The shaft joins a flat motor's magnet ring to the wave generator of a joint gear, at up to 1 N m and 5,100 rpm. Heights count along the axis from the wave generator's motor-side face. The generator fills −8 to 0; its 8 mm D-bore has a flat 3.27 mm from the axis, is round for its last 1.5 mm, and is kept on by a DIN 6799 size 7 clip. A 10 mm lip seal runs at 1.5 to 4.5. Two 10 × 19 × 5 bearings sit at 5 to 10 and 14 to 19, tight on the shaft, with inner rings 12.9 mm across; a wall stands at 19.6. The magnet ring has a 30 mm bore from 8 up to a lip at 13.6, and is bonded on. A 3 mm sensor rod passes through the middle, where gear grease must not creep into the motor. Yearly need: 80.

Everything sits on one axis, so I turn the shaft from soft 420 stainless bar in a collet; the flat follows on the mill, and then the shaft is hardened to about 50 HRC. 303 stainless would cut more cleanly, but it has about 200 HB, and a lip that runs at 2.7 m/s wants about 45 HRC, some 420 HB: it would wear a groove in 303 and let grease into the motor. The journals are turned 0.2 mm over size and ground to 10.004 mm after hardening, with the shaft set true by the generator's seat. The seal's track, on the front journal, is plunge-ground, so that no spiral is left on it. The wheel's corner radius stays within 0.2 mm, which the bearings' 0.3 mm corners clear.

The journals are 10.004 mm for a light press in the bearings. Between the bearings stands a disc 29.96 mm across and 3.2 mm thick, which centres the magnet ring and stops its lip at 13.6. Collars of 12.4 mm space the bearings and stay below the inner rings' 12.9, so they never rub the outer rings.

The generator's seat is 7.96 mm with a flat at 3.25, starting at −1, inside the bore's round part. A 7 mm groove takes the clip. The 4 mm bore leaves 0.5 mm round the rod, a long narrow gap that holds grease back. Counting only the round 6.5 mm core at the flat, 1 N m gives about 22 MPa.

CAD program (CadQuery, mm):

```python
"""Rotor shaft."""

import cadquery as cq

ROTOR_BORE = 30
FRONT_H = 5
DISC_H = 10.4
REAR_H = 14
SHAFT_D = 10
SHAFT_BORE = 4
CAM_SEAT_D = 8
CAM_FLAT = 3.25
CAM_HUB = 8
BALL_W = 5
SLIP = 0.04
CLIP_GROOVE = (7, 1)
JOURNAL_OVER = 0.004  # as ground, after the 420 stainless is hardened to 50 HRC; the seal's track is plunge-ground

bore, seat, journal = SHAFT_BORE / 2, (CAM_SEAT_D - SLIP) / 2, (SHAFT_D + JOURNAL_OVER) / 2
collar, disc, c = SHAFT_D / 2 + 1.2, (ROTOR_BORE - SLIP) / 2, 0.3
tip, end = -CAM_HUB - 2.5, REAR_H + BALL_W
front, back = FRONT_H + BALL_W, REAR_H + FRONT_H + BALL_W - DISC_H
root, flank = CLIP_GROOVE[0] / 2, -CAM_HUB - CLIP_GROOVE[1]
groove = [(seat, flank), (root, flank), (root, -CAM_HUB), (seat, -CAM_HUB)]

rotor_shaft_profile = [
    (bore, tip),
    (seat - c, tip), (seat, tip + c),
    *groove,
    (seat, 0),
    (journal - c, 0), (journal, c),
    (journal, front),
    (collar, front), (collar, DISC_H),
    (disc - c, DISC_H), (disc, DISC_H + c),
    (disc, back - c), (disc - c, back),
    (collar, back), (collar, REAR_H),
    (journal, REAR_H),
    (journal, end - c), (journal - c, end),
    (bore, end),
]

shaft = (
    cq.Workplane("XZ")
    .polyline(rotor_shaft_profile)
    .close()
    .revolve(360, (0, 0, 0), (0, 1, 0))
)

cam_flat = (
    cq.Workplane("XY", origin=(CAM_FLAT + 1, 0, -1))
    .rect(2, CAM_SEAT_D)
    .extrude(-2 * CAM_HUB)
)

result = shaft.cut(cam_flat)
```
